A drawer's folded tray, open at both ends, needs a wall at the front and another at the rear, preferably the same piece: 240,000 a year. The tray is 226 mm wide inside, with sides 76 mm high, in 0.5 mm steel. Seen from the middle of the tray's floor, two M3 screws pass through the front wall at ±32 mm, 47.9 mm up. They clamp a flat sheet front and a handle against its outside, and a label card rests on that face too. A hand usually pulls with about 20 N and may tug with 50 N. Paper 210 mm wide lies inside, and fingers reach over the top edge.

The handle's pull arrives at two points in the middle of a thin wall and has to reach the tray's floor and sides. In 0.6 mm DC01 the wall gets two upright beads, 65 mm long, at ±44 mm, just outside the screws, which carry the force towards floor and top edge. They rise 1.5 mm inward, so the outer face stays flat against the front and the card.

Flanges 12 mm wide at the bottom and both sides leave room for two spot welds each. An 8 mm lip along the top stiffens that edge. It points into the tray, where fingers curl over it to lift out paper, and a bare cut edge of 0.6 mm sheet can cut them. So the lip ends in a hem: one station in the die folds the edge back by 5 mm, and the next presses it flat against the lip's underside. Fingers meet a round fold, and the cut edge faces the wall, 2.4 mm from it, where no fingertip gets in. The screw holes are 3.4 mm.

The rear wall needs no screws, but leaving the holes in lets one die serve both ends. It pierces, beads, blanks, hems and flanges the piece, which is welded into the tray before powder coating.

The model, in OpenSCAD:

```openscad
// Drawer end.

$fn = 96;

THIN_T = 0.5;
PANEL_T = 0.6;
BEND_R = 0.8;
RELIEF_D = 0.5;
FIT = 0.5; // between two panels: room for the coat and the scatter of the bends
BEAD_W = 12; // stiffening beads
BEAD_R = 3;
BEAD_H = 1.5;
M3_CLEAR = 3.4;
FRONT_H = 99;
PULL_CENTRES = 64;
TRAY_X = 113.5;
RUNNER_Z = 76;
TRAY_DROP = FRONT_H / 2 - PANEL_T - FIT; // from the pull down to the underside
END_X = TRAY_X - THIN_T;
END_H = RUNNER_Z - 1;
END_D = 12;
END_LIP = 8;
END_HEM = 5; // folded back under the lip, so that fingers meet no cut edge
END_PULL_Z = TRAY_DROP - THIN_T;
END_BEAD_L = END_H - 10; // they carry the pull's force
END_BEAD_PITCH = PULL_CENTRES + 24;
eps = 0.01;

// How far a relief reaches from the outside of a bend.
function corner(t) = t + BEND_R + RELIEF_D;

function u_section(half, height) =
    [[-half, height], [-half, 0], [half, 0], [half, height]];

END_UPRIGHT = [[0, END_D], [0, 0], [END_H, 0], [END_H, END_LIP - PANEL_T]]; // the hem's fold completes the lip

// Points of an arc about c, from angle a0 to angle a1.
function arc(c, r, a0, a1) =
    let (n = ceil($fn * abs(a1 - a0) / 360))
    [for (i = [0:n]) let (a = a0 + (a1 - a0) * i / n) c + r * [cos(a), sin(a)]];

// The outline of a U section, with its bends rounded inside and outside.
module folded(t, points, r = BEND_R) {
    x0 = points[0][0];
    h0 = points[0][1];
    x1 = points[3][0];
    h1 = points[3][1];
    outer = r + t;
    c0 = [x0 + outer, outer];
    c1 = [x1 - outer, outer];
    polygon(concat(
        [[x0, h0]],
        arc(c0, outer, 180, 270),
        arc(c1, outer, 270, 360),
        [[x1, h1], [x1 - t, h1]],
        arc(c1, r, 360, 270),
        arc(c0, r, 270, 180),
        [[x0 + t, h0]]
    ));
}

// Length and width are those of its foot, r is that of its top.
// The slopes run on below the foot by eps.
module field(length, width, r, rise) {
    foot_r = r + rise;
    hull()
        for (x = [-1, 1], y = [-1, 1])
            translate([x * (length / 2 - foot_r), y * (width / 2 - foot_r), -eps])
                cylinder(h = rise + eps, r1 = foot_r + eps, r2 = r);
}

module emboss(places, t, length, width, r, rise) {
    difference() {
        union() {
            children();
            for (p = places)
                translate(p) field(length, width, r, rise);
        }
        for (p = places)
            translate(p - [0, 0, t]) field(length, width, r, rise);
    }
}

// Front or rear wall of a tray, on its outer face: three welding flanges and a hemmed lip along the top
module end() {
    rotate([90, 0, 90])
        linear_extrude(height = 2 * (END_X - corner(PANEL_T)), center = true) {
            folded(PANEL_T, END_UPRIGHT);

            // the hem, pressed flat: two layers of sheet with a round fold
            polygon(concat(
                [[END_H - 2 * PANEL_T, END_LIP - END_HEM], [END_H, END_LIP - END_HEM]],
                arc([END_H - PANEL_T, END_LIP - PANEL_T], PANEL_T, 0, 180)
            ));
        }

    // sides
    translate([0, END_H - corner(PANEL_T), 0])
        rotate([90, 0, 0])
            linear_extrude(height = END_H - 2 * corner(PANEL_T))
                folded(PANEL_T, u_section(END_X, END_D));
}

beads = [for (s = [-1, 1]) [s * END_BEAD_PITCH / 2, END_H / 2, PANEL_T]];

module holes() {
    for (s = [-1, 1])
        translate([s * PULL_CENTRES / 2, END_PULL_Z, -PANEL_T])
            cylinder(h = 3 * PANEL_T, d = M3_CLEAR);
}

difference() {
    emboss(beads, PANEL_T, BEAD_W, END_BEAD_L, BEAD_R, BEAD_H) end();
    holes();
}
```
